- Closes the base of a food-carrying robot under its lowest tray and catches spills: one litre must stay out of the electronics below.
- Datum: robot axis, floor; columns at ±y.
- Four supports at (±184, ±120), top at 267 mm, M4 from above.
- Two column frames rise through it: x = ±65, from y = ±180 outward.
- Column linings drip into it from 325 mm height, 177 mm from the axis.
- The white covers around it are Ø474 and end at 290 mm; from y = ±126 this edge sweeps up, on a 70 mm radius, to y = ±196. They have slotted forks at x = ±228.5, y = 0, height 274, which need holding.
- Cables below reach 279 mm; the tray above starts at 338 mm.
- Hot soup, cleaning agents, a leaning hand.
- 2,000 a year, mould opens vertically.

The litre has to lie lower than every opening. The floor is at 297 mm and sinks into a dish 436 × 300 mm and 12 mm deep. With a mean area of 107,300 mm² it holds about 1.28 litres. Its underside, at 282 mm, clears the cables.

Toward the columns the floor curves up and runs on behind the linings, so drips land inside. Where the frames pass it has risen to about 326 mm, 29 mm above the dish's rim. The sides stay low, so an overfull dish runs down the outside.

It is injection moulded in black ABS, 3 mm thick, and drawn upward. Four wells reach down to the supports; their screws are set below the floor and covered by silicone plugs. Thin fins under the floor slide into the covers' forks and hold their ends in line.

The part in CadQuery (millimetres):

```python
"""Basin."""

import math
import cadquery as cq

SIDES = (1, -1)
FAR = 700  # reach of a trimming cut
WALL = 3
DRAFT = 1
WELL_D = 10  # sinks a screw head
CLEAR = {3: 3.4, 4: 4.5, 5: 5.5, 6: 6.6}  # ISO 273 clearance holes
BODY_R = 237
SEAM_Z = 262
RING_Z1 = 267
WAIST_Z, WAIST_FILLET, BASIN_RISE = 290, 70, 7
BASIN_POSTS = (368, 240)
BASIN_TIP = 348
DISH, DISH_DEPTH, DISH_LEAN, DISH_ROUND = (436, 300), 12, 30, 6  # holds a spill of 1.28 litres
FIN_T, CATCH_X, CATCH_L, STAY_L, STAY_ANGLE = 2, 228.5, 24, 12, 24  # fins under the basin hold the ends of the waist band and back its middle
FORK_Z = 274
EDGE_Y = 196  # white shell meets black liner
LINER_Y = 177
TUBE_Y = LINER_Y + WALL
TUBE_X = 65


def grid(width, depth):
    return [(a * width / 2, b * depth / 2) for a in SIDES for b in SIDES]


def post(d, height, draft=DRAFT):
    """A drafted boss, from its free end at z = 0 up to its root."""
    return cq.Solid.makeCone(d / 2, d / 2 + height * math.tan(math.radians(draft)), height)


def posts(z, d, height):
    """A drafted boss at each of the basin's screws, with its free end at z."""
    boss = post(d, height)
    return (
        cq.Workplane("XY", origin=(0, 0, z))
        .pushPoints(grid(*BASIN_POSTS))
        .eachpoint(lambda loc: boss.moved(loc), True)
    )


def bay(offset, top=2 * FAR):
    """The U-shaped opening between the columns, straight through from side to side."""
    return (
        cq.Workplane("XY", origin=(0, 0, WAIST_Z + offset))
        .box(2 * FAR, 2 * (EDGE_Y - offset), top - WAIST_Z - offset, centered=(True, True, False))
        .edges("|X and <Z")
        .fillet(WAIST_FILLET - offset)
    )


def basin_form(inset):
    height = BASIN_TIP - WAIST_Z
    cone = cq.Solid.makeCone(
        BODY_R - inset,
        BODY_R - inset - height * math.tan(math.radians(DRAFT)),
        height,
        cq.Vector(0, 0, WAIST_Z),
    )
    return cq.Workplane(obj=cone).cut(bay(BASIN_RISE - inset)).intersect(bay(0))


def dish_form(grow):
    """The hollow in the basin's floor, grown by a wall."""
    bottom, lean = WAIST_Z + BASIN_RISE - DISH_DEPTH - grow, math.radians(DISH_LEAN)
    inset = DISH_DEPTH * math.tan(lean) - grow * math.tan(math.pi / 4 - lean / 2)
    return (
        cq.Workplane("XY", origin=(0, 0, bottom))
        .slot2D(DISH[0] - 2 * inset, DISH[1] - 2 * inset)
        .extrude(2 * DISH_DEPTH + grow, taper=-DISH_LEAN)
        .faces("<Z")
        .edges()
        .fillet(DISH_ROUND + grow)
    )


def fin(length, z):
    """A drafted blade along y that hangs from the basin's floor down to z."""
    height = WAIST_Z + BASIN_RISE - 1 - z
    spread = 2 * height * math.tan(math.radians(0.6))
    return (
        cq.Workplane("XY", origin=(0, 0, z))
        .rect(FIN_T, length)
        .workplane(offset=height)
        .rect(FIN_T + spread, length + spread)
        .loft(ruled=True)
    )


floor = WAIST_Z + BASIN_RISE
basin = (
    basin_form(0)
    .cut(basin_form(WALL))
    .union(dish_form(WALL).cut(bay(BASIN_RISE - WALL / 2)))
    .cut(dish_form(0))
)

# the uprights pass through, behind the liners
uprights = (
    cq.Sketch()
    .push([(0, side * (TUBE_Y + 99 / 2)) for side in SIDES])
    .rect(2 * TUBE_X + 3, 100)
    .reset()
    .vertices()
    .fillet(1.5)
)
basin = basin.cut(
    cq.Workplane("XY", origin=(0, 0, WAIST_Z))
    .placeSketch(uprights)
    .extrude(WAIST_FILLET, taper=-DRAFT / 2 - 0.05)
)

catch = fin(CATCH_L, FORK_Z - 4).val()
basin = basin.union(
    cq.Workplane("XY")
    .polarArray(CATCH_X, 0, 360, 2)
    .eachpoint(lambda loc: catch.moved(loc), True)
)
stay = fin(STAY_L, SEAM_Z + 8).rotate((0, 0, 0), (0, 0, 1), 90).val()
for side in SIDES:
    basin = basin.union(
        cq.Workplane("XY")
        .polarArray(BODY_R - WALL - 0.5 - STAY_L / 2, side * STAY_ANGLE, 360, 2)
        .eachpoint(lambda loc: stay.moved(loc), True)
    )

# screw wells
basin = (
    basin.union(posts(RING_Z1, WELL_D + 4, floor - RING_Z1 - 1))
    .cut(
        cq.Workplane("XY", origin=(0, 0, RING_Z1))
        .pushPoints(grid(*BASIN_POSTS))
        .circle(CLEAR[4] / 2 + 0.3)
        .extrude(2 * WALL)
    )
    .cut(posts(RING_Z1 + WALL, WELL_D, 40))
)

result = basin
```
